A steering arm sits on this piece and must yield to a knock, then return. Heights are from its lower rim.

It fits a servo shaft with 40 spline teeth, 3.9 over the crests and 3.66 at the roots, ending at 1.8. A 1.4 × 10 screw with a 5 mm flange clamps it to the shaft; the flange must come to rest at 8.45.

The arm's body is 6 mm across, with a V groove underneath: 30° flanks that would meet at 4.5, rounded 0.3. Its sleeve, 4.4 outside and 2.86 inside, reaches down to 2.55 and is guided up to 5.05. It lifts 0.75 as it turns. Above the sleeve, a spring of 3.0 inside diameter presses it down with up to 11 N.

Loads in a jam: 40 mN·m, and 13.3 N sideways at height 9.3, with the arm steered to 45°. Greased, 200,000 a year.

The arm needs two things from this piece: a ridge that centres it and a post that keeps it upright. The ridge has the groove's 30° flanks but a larger rounding, 0.6 mm, so the flanks seat and not the crest.

The post is 2.8 mm across, which gives the sleeve 0.06 mm of play. It stays straight to 5.8 mm, the top of the guide at full lift, then tapers for the mould. The sleeve enters a 4.6 mm well round it. The post ends at 8.45 mm and carries the flange, so tightening the screw can't change the spring's load.

It is moulded in PA6. The weak spot is the post's root: alone it would see 13.3 × 6.9 / 1.9 = 48 MPa, about what moist nylon bears. The steel screw through it should share that, which needs a test. The splined socket has 0.02 mm of play and a lead-in.

The model, in build123d:

```python
"""Lower cam. Its lower rim lies at z = 21.4; the upper cam is the steering arm."""

import math
from build123d import *

UP = (Align.CENTER, Align.CENTER, Align.MIN)
DRAFT = 0.6
LEAD_IN, LEAD_ANGLE = 0.3, 30  # length and slope of the chamfers that lead one piece into another
LEAD_W = LEAD_IN * math.tan(math.radians(LEAD_ANGLE))
SEAM_BREAK = 0.08
EDGE_BREAK = 0.1
EDGE_R = 0.15
SPLINE_D, SPLINE_ROOT_D, SPLINE_TEETH, SPLINE_PLAY = 3.9, 3.66, 40, 0.02  # servo spline, 40 teeth on 3.9: a push fit
SHAFT_TOP = 23.2
SAVER_D, SAVER_BOTTOM, SAVER_RIDGE, SAVER_TOP = 6, 21.4, 25.9, 29.1
CAM_ANGLE, RIDGE_R = 30, 0.6
POST_D = 2.8
POST_TOP = 29.85
SLEEVE_D, WELL_FLOOR = 4.4, 23.8  # the upper cam's sleeve reaches into a well round the post, and guides it over 2.5
WELL_D = SLEEVE_D + 2 * EDGE_BREAK
SPRING_SEAT = 26.45
SAVER_LIFT = POST_TOP - SAVER_TOP
SAVER_SCREW_HOLE = 1.52


def polar(radius, angle):
    return radius * math.cos(math.radians(angle)), radius * math.sin(math.radians(angle))


def lean(height, angle=DRAFT):
    """What a drafted face moves in over that height."""
    return abs(height) * math.tan(math.radians(angle))


def serrated(z, root_d, crest_d, teeth):
    corners = [(root_d, -0.4), (crest_d, -0.1), (crest_d, 0.1), (root_d, 0.4)]
    with BuildSketch(Plane.XY.offset(z)) as section:
        Polygon(*[polar(d / 2, 360 / teeth * (k + part)) for k in range(teeth) for d, part in corners], align=None)
    return section.sketch


def spline_section(z, play=0.0):
    return serrated(z, SPLINE_ROOT_D + play, SPLINE_D + play, SPLINE_TEETH)


def cam_section(radius):
    """What lies under the V, seen along its ridge."""
    eaves = SAVER_RIDGE - SAVER_D * math.tan(math.radians(CAM_ANGLE))
    with BuildSketch(Plane.XZ) as section:
        Polygon((-SAVER_D, 0), (SAVER_D, 0), (SAVER_D, eaves), (0, SAVER_RIDGE), (-SAVER_D, eaves), align=None)
        fillet(section.vertices().sort_by(Axis.Y)[-1], radius)
    return section.sketch


def cored_hole(x, y, mouth, end, diameter, drafted=False, lead_in=LEAD_IN, angle=LEAD_ANGLE):
    """The room of a core pin that enters at height mouth, with a lead-in there; the diameter holds at its end."""
    way, radius = math.copysign(1, end - mouth), diameter / 2
    wide = radius + (lean(end - mouth) if drafted else 0)
    with BuildPart(mode=Mode.PRIVATE) as pin:
        with BuildSketch(Plane((x, y, 0), x_dir=(1, 0, 0), z_dir=(0, -1, 0))):
            Polygon((0, mouth), (wide + lean(lead_in, angle), mouth), (wide, mouth + way * lead_in), (radius, end), (0, end), align=None)
        revolve(axis=Axis((x, y, 0), (0, 0, 1)))
    return pin.part


roof, socket = cam_section(RIDGE_R), spline_section(SAVER_BOTTOM, SPLINE_PLAY)
hole = cored_hole(0, 0, SHAFT_TOP, POST_TOP, SAVER_SCREW_HOLE, drafted=True, lead_in=EDGE_BREAK)
guide_top = SPRING_SEAT + SAVER_LIFT
tip = POST_D / 2 - lean(POST_TOP - guide_top)
with BuildPart() as cam:
    with BuildSketch(Plane.XY.offset(SAVER_BOTTOM)):
        Circle(SAVER_D / 2)
    extrude(amount=SAVER_RIDGE - SAVER_BOTTOM, taper=DRAFT)
    extrude(roof, amount=SAVER_D, both=True, mode=Mode.INTERSECT)
    with Locations((0, 0, WELL_FLOOR)):  # well for the upper cam's sleeve
        Cone(WELL_D / 2, WELL_D / 2 + lean(SAVER_TOP - WELL_FLOOR), SAVER_TOP - WELL_FLOOR, align=UP, mode=Mode.SUBTRACT)
    with BuildSketch(Plane.XZ):  # post on which the upper cam turns and slides and the screw seats
        Polygon((0, WELL_FLOOR), (POST_D / 2, WELL_FLOOR), (POST_D / 2, guide_top), (tip, POST_TOP - LEAD_IN), (tip - LEAD_W, POST_TOP), (0, POST_TOP), align=None)
    revolve(axis=Axis.Z)
    fillet(cam.edges().filter_by_position(Axis.Z, WELL_FLOOR - SEAM_BREAK, WELL_FLOOR + SEAM_BREAK).filter_by(Plane.XY), EDGE_R)
    add(hole, mode=Mode.SUBTRACT)
    extrude(socket, amount=SHAFT_TOP - SAVER_BOTTOM, dir=(0, 0, 1), mode=Mode.SUBTRACT)
    with Locations((0, 0, SAVER_BOTTOM)):  # lead-in of the spline
        Cone(SPLINE_D / 2 + EDGE_BREAK, SPLINE_ROOT_D / 2 - EDGE_BREAK, LEAD_IN, align=UP, mode=Mode.SUBTRACT)

result = cam.part
```
